A grab hangs from a cross pin of 40 mm diameter, and this upright holds one end of that pin above the hanger's yoke. Taking the pin's centre and the hanger's middle as datum, the yoke's flat top lies 133 mm below; it is 100 mm deep and ends 177 mm from the middle. A sleeve that turns on the pin ends 147.5 mm from the middle and needs 2.5 mm of side play. Two uprights carry 35 kN, which may lean 28° sideways when the machine stands on a slope; the sleeve then pushes against one of them. The pin does not turn in the upright. Thirty of this piece are needed a year, for work outdoors.

Sideways lean governs, not the straight pull. The upright that the sleeve pushes against may take all of 35 kN × sin 28°, or 16.4 kN, at 133 mm above the yoke: 2.2 kNm.

The piece is a block of 40 mm S355 plate, 100 mm wide to match the yoke and 181 mm high. With its inner face at 150 mm it overhangs the yoke's end by 13 mm, which makes a ledge for the outer weld. Only 27 mm of its thickness stands on the yoke, and there the bending stress is about 180 MPa, half the yield of S355.

The pin's hole is 40.2 mm, with no bush, since nothing turns in it. In a straight pull the pin presses on its 40 mm of length with only 11 MPa. Above the hole 28 mm of metal remains, and the top corners are cut off by 12 mm.

It is flame-cut and bored, then welded on while a setting bar through both uprights keeps their holes in line.

The model, in CadQuery:

```python
"""Prong, y up and z along the pin; the origin is on the pin's axis at half the plate's thickness, 170 mm from the hanger's middle."""

import cadquery as cq

PIN_HOLE = 40.2
SWAY_Z = 1340
FOLD_Z = 1525
YOKE_T = 100
YOKE_UP = 52
PRONG_T = 40
PRONG_UP = 48


def plate(outline, t, *holes):
    """A flat plate about z = 0, with holes (x, y, d)."""
    part = cq.Workplane("XY").placeSketch(outline).extrude(t / 2, both=True)
    for x, y, d in holes:
        part = part.faces(">Z").workplane(origin=(x, y, 0)).hole(d)
    return part


length = PRONG_UP + FOLD_Z - SWAY_Z - YOKE_UP
outline = (
    cq.Sketch()
    .push([(0, PRONG_UP - length / 2)])
    .rect(YOKE_T, length)
    .reset()
    .vertices(">Y")
    .chamfer(12)
    .reset()
)

result = plate(outline, PRONG_T, (0, 0, PIN_HOLE))
```
